Running right across a small tracked chassis, this shaft drives the wheel at one end, while the wheel at the other end must be free to turn on it; 1,000 are needed a year for wet, gritty outdoor use. Measured from the chassis's middle, four bearings of 15 mm bore are centred at ±175 and ±210 mm, the outer ones' rings ending at ±228.3 mm, two wheel hubs of 15 mm H7 bore run from ±229.5 to ±268 mm, and an M5 cross bolt retains each wheel at ±275.2 mm. Toward the driven end, a chain sprocket on a 5 × 25 mm key is centred at 138 mm and the wheel's 5 × 32 mm key at 249 mm; the shaft carries 20 N m and a landing load of 700 N at 262 mm.

The landing load bends the shaft most at the outer bearing: 700 N × 52 mm = 36.4 N m. On a 14.98 mm bar that is 110 MPa, and 122 MPa combined with the drive torque. Bright drawn C45 is allowed 200 MPa, and its drawn surface fits the bearing rings without turning.

Only the ends are skimmed, to 14.92 mm over 67 mm. That gives the free hub 0.08 mm of running play. The step falls at 229 mm, just past the last bearing ring, so every ring sits on full diameter.

Both keyways are 3 mm deep, on the same side, and in line with the 5.3 mm cross holes, so all are cut in one set-up. The sprocket's keyway stops at 150.5 mm, short of the inner bearing.

The bar is 592 mm long, with 0.5 mm lead-in chamfers. It is zinc plated, with the bearing seats masked to keep their size.

The model, in OpenSCAD:

```openscad
// Axle.

$fn = 96;

TRACK_W = 118;
FRAME_W = 390;
TRACK_GAP = 8;
TRACK_X = FRAME_W / 2 + TRACK_GAP + TRACK_W / 2;
BORE = 15;
AXLE_D = 14.98;  // 15 h9, for the UC202 inserts
AXLE_L = 592;
STUB_D = 14.92;  // 15 d9: both ends are skimmed to run in the hub sleeves
STUB_L = 67;
LEAD_IN = 0.5;
CROSS_Z = 13.2;  // from the middle of the track; the cross bolts only keep the wheels on
CROSS_HOLE = 5.3;
KEY_W = 5;
KEY_DEPTH = 3;
WHEEL_KEY_L = 32;
WHEEL_KEY_Z = -13;
DRIVE_KEY_L = 25;  // for the buyer's sprocket, close to the inner bearing, which takes the chain's pull
DRIVE_KEY_AT = 138;
KEYWAYS = [[DRIVE_KEY_AT, DRIVE_KEY_L], [TRACK_X + WHEEL_KEY_Z, WHEEL_KEY_L]];
eps = 0.1;

// The turned axle, with its skimmed ends.
module shaft() {
    end = AXLE_L / 2;
    shoulder = end - STUB_L;
    rotate_extrude()
        polygon([
            [0, -end],
            [STUB_D / 2 - LEAD_IN, -end],
            [STUB_D / 2, -end + LEAD_IN],
            [STUB_D / 2, -shoulder],
            [AXLE_D / 2, -shoulder],
            [AXLE_D / 2, shoulder],
            [STUB_D / 2, shoulder],
            [STUB_D / 2, end - LEAD_IN],
            [STUB_D / 2 - LEAD_IN, end],
            [0, end]
        ]);
}

// A round-ended keyway along the axle, from its floor outward.
module keyway(z, length) {
    translate([BORE / 2 - KEY_DEPTH, 0, z])
        hull()
            for (way = [-1, 1])
                translate([0, 0, way * (length - KEY_W) / 2])
                    rotate([0, 90, 0])
                        cylinder(d = KEY_W, h = KEY_DEPTH + eps);
}

difference() {
    shaft();
    for (way = [-1, 1])
        translate([0, 0, way * (TRACK_X + CROSS_Z)])
            rotate([0, 90, 0])
                cylinder(d = CROSS_HOLE, h = 2 * AXLE_D, center = true);
    for (k = KEYWAYS)  // 5 N9
        keyway(k[0], k[1]);
}
```
